- This part carries a radio's dial pointer along its scale.
- Datum: the axis of a straight slot in an upright steel plate, heights from the plate's front face.
- Plate: 2 mm thick; slot 6.4 mm high and 117.6 mm long with round ends. The part must travel 104.6 mm and stop at the slot's ends.
- Drive: a 0.6 mm braided cord, parallel to the slot, 3.3 mm below its axis at height 6 mm. It must grip without a knot and be adjustable when the set is aligned.
- Pointer: 1.2 mm wire. Its foot stands square to the plate on the slot's axis; its arm hangs down at height 11.5 mm after a bend of 2 mm radius.
- The dial's back is at height 13.3 mm.
- Pull about 1 N, moved by hand, no lubricant. 50,000 a year.

The part slides on steel with a light pull, so I mould it in high-impact polystyrene, parted at the face that runs on the plate.

A shoe, 13 × 6 mm with round ends, runs in the slot. Its length sets the travel: 117.6 − 13 = 104.6 mm. A 14 × 13 mm flange rides on the front. The shoe stands 0.2 mm out behind the plate, so a washer and a tapping screw in its 2.3 mm hole hold it without clamping.

The cord takes one turn round a post of 3 mm radius, which puts its straight run exactly 3.3 mm below the axis. Two small dogs under the run keep it in line. The turn grips by friction and can be slid along for alignment.

The post ends at height 9.5 mm, just where the pointer's bend begins. The wire's foot is cemented in a 1.4 mm hole, 3.5 mm deep.

CAD program (FreeCAD, mm):

```python
"""Carriage."""

import FreeCAD as App
import Part
from FreeCAD import Vector

CEMENT = 0.1
PLATE_T = 2
CORD_D = 0.6
CARRIAGE_L = 13
POINTER_D = 1.2

carriage = Part.makeBox(CARRIAGE_L + 1, 13, 2, Vector(-(CARRIAGE_L + 1) / 2, -7, 0.1))
carriage = carriage.makeFillet(1.5, [e for e in carriage.Edges if e.BoundBox.ZLength > 1])

# shoe in the backplate's slot
z = -PLATE_T - 0.2
x = CARRIAGE_L / 2 - 3
outline = Part.Wire([
    Part.LineSegment(Vector(-x, -3, z), Vector(x, -3, z)).toShape(),
    Part.Arc(Vector(x, -3, z), Vector(x + 3, 0, z), Vector(x, 3, z)).toShape(),
    Part.LineSegment(Vector(x, 3, z), Vector(-x, 3, z)).toShape(),
    Part.Arc(Vector(-x, 3, z), Vector(-x - 3, 0, z), Vector(-x, -3, z)).toShape(),
])
shoe = Part.Face(outline).extrude(Vector(0, 0, PLATE_T + 0.3))
carriage = carriage.fuse(shoe)

# the cord takes a turn round the post, and two dogs keep it in line
carriage = carriage.fuse(Part.makeCone(3.06, 2.96, 7.4, Vector(0, 0, 2.1)))
for x in (-4.5, 4.5):
    dog = Part.makeCone(1.27, 1.2, 6, Vector(x, -4.2 - CORD_D, 2.1))
    carriage = carriage.fuse(dog)

carriage = carriage.cut(Part.makeCylinder(1.15, 6.4, Vector(0, 0, -PLATE_T - 0.2)))
carriage = carriage.cut(
    Part.makeCylinder((POINTER_D + 2 * CEMENT) / 2, 3.5, Vector(0, 0, 9.5), Vector(0, 0, -1))
)

result = carriage.removeSplitter()
Part.show(result)
```
